A wheel's free rollers each turn on a fixed shaft held between two side plates. Distances are along the shaft from the roller's middle.

- Side plates: 10.1 mm bores from 52.3 to 60 mm on each side. Outside each bore is a flat-floored notch, 14 mm in diameter, open for a screw head.
- Two needle bearings without inner rings run directly on the shaft, centred at ±42.5 mm.
- Load: 1.9 kN radial, at any point along the 100 mm roller.
- The shaft must stay put endwise without pulling the side plates together, since the roller has only 0.6 mm of end play.
- Worn rollers are changed one at a time, with the wheel's side plates in place.
- 1,920 a year.

The needles need a hard, ground track, so I start from hardened and ground 10 mm shafting and work only its ends.

The hardest case is a load at the roller's end. The near side plate then takes about 1.8 kN, 13 mm from the section where the end's drilled hole stops. That is 24 N m on a 10 mm bar with a 5 mm hole, or 260 MPa, which hardened shafting bears. An 8 mm shaft would see about twice that.

The length is 120 mm, so both ends lie flush with the notch floors. A flanged screw at each end clamps against the shaft and covers the edge of the bore. It holds the shaft endwise without drawing the plates inward. The M6 threads are 14 mm deep. With one screw out, the shaft draws out along its axis and frees that roller alone.

The model, in FreeCAD:

```python
"""Roller shaft."""

import math
import FreeCAD as App
import Part
from FreeCAD import Vector

SHAFT_D = 10
NOTCH_FLOOR = 60
END_THREAD_L = 14
PITCH = {3: 0.5, 4: 0.7, 5: 0.8, 6: 1, 8: 1.25}
TAP_DEPTH = 16
FLIP = App.Placement(Vector(0, 0, 0), App.Rotation(Vector(1, 0, 0), 180))


def blind(d, depth):
    """A drilled hole with its point."""
    point = d / 2 / math.tan(math.radians(59))
    drill = Part.makeCylinder(d / 2, depth, Vector(0, 0, -depth))
    return drill.fuse(Part.makeCone(0, d / 2, point, Vector(0, 0, -depth - point)))


def tapped(d, depth=TAP_DEPTH):
    thread = Part.makeCylinder(d / 2, depth, Vector(0, 0, -depth))
    return blind(d - PITCH[d], depth + 3 * PITCH[d]).fuse(thread)


end = NOTCH_FLOOR
shaft = Part.makeCylinder(SHAFT_D / 2, 2 * end, Vector(0, 0, -end))
shaft = shaft.makeChamfer(0.5, [e for e in shaft.Edges if isinstance(e.Curve, Part.Circle)])

hole = tapped(6, END_THREAD_L)
top = App.Placement(Vector(0, 0, end), App.Rotation())
for place in (top, FLIP * top):
    shaft = shaft.cut(hole.transformed(place.toMatrix()))

result = shaft.removeSplitter()
Part.show(result)
```
